Each door of a lathe's electrical cabinet is a pan of 2 mm steel sheet, too soft to press a seal evenly by itself. This part stiffens the door and carries its seal.

- Door: 738 mm wide and 786 mm high outside, with edges folded 16 mm deep and 2 mm inside radius. Datum: the inner face of its sheet.
- The cabinet's flat rim lies 14 mm from the datum when the door is shut.
- Measured inward from the door's outer edges, the rim reaches 15 mm on the hinge side, 16 mm above and below, and 28 mm on the lock side. Its inner corners are sharp.
- The seal is a hollow rubber strip, 8 mm wide and 5 mm high, glued on in one ring and squeezed by 1 mm.
- Two hinges hold one side, a single lock the middle of the other.
- Oily air must stay out.
- 240 a year.

With one lock and two hinges, the corners of a thin door would spring away from the seal. A closed frame of solid bar holds them. It is bent from S235 square bar, which can be welded to the door's sheet, and one bar leaves a single joint, in the middle of one side. Stitch welds spare the thin sheet, but between them oily air could pass under the bar, so the seam between bar and sheet is sealed all round.

The height follows from the gap: 14 mm less a seal squeezed from 5 to 4 mm leaves 10 mm. A 10 mm square bar gives this, and its face is wide enough for the 8 mm seal.

The bar lies 4 to 14 mm inside the door's edges. Its outside clears the folded edge's inner radius, which ends at 4 mm. The seal then covers 5 to 13 mm, within the 15 mm of rim on the hinge side.

The corners are bent to 20 mm at the bar's middle. There the seal's middle line cuts the corner by 5.9 mm each way, just short of the rim's inner corner at 6 and 7 mm. With a 25 mm bend it would run off the rim.

The part in FreeCAD (millimetres):

```python
"""Seal frame, in the lathe's coordinates: x from its left wall, y from its front panel, z up from the floor.

The datum, the inner face of the door's sheet, lies at y = 1509, and the cabinet's rim at y = 1495. The hinges are on the side at x = 35.
"""

import FreeCAD as App
import Part
from FreeCAD import Vector

T = 2  # sheet; bends have an inside radius of one thickness
CABINET_Y = 1495
CABINET_DOOR = (35, 773, 840, 1626)
CABINET_DOOR_T = 16
SEAL_BAR = 10
SEAL_INSET = 9
SEAL_R = 20


def prism(x0, x1, z0, z1, y0, y1, r):
    """r rounds all corners of the outline."""
    box = Part.makeBox(x1 - x0, y1 - y0, z1 - z0, Vector(x0, y0, z0))
    corners = [e for e in box.Edges if abs(e.tangentAt(e.FirstParameter).y) > 0.9]
    return box.makeFillet(r, corners)


def seal_band(width, y0, y1):
    x0, x1, z0, z1 = CABINET_DOOR
    outer, inner = [
        prism(x0 - grow, x1 + grow, z0 - grow, z1 + grow, y0, y1, SEAL_R + SEAL_INSET + grow)
        for grow in (width / 2 - SEAL_INSET, -width / 2 - SEAL_INSET)
    ]
    return outer.cut(inner)


SEAL_SEAT = CABINET_Y + CABINET_DOOR_T - T - SEAL_BAR

# stiffens the door and carries its seal
rim = seal_band(SEAL_BAR, SEAL_SEAT, SEAL_SEAT + SEAL_BAR)

result = rim
Part.show(result)
```
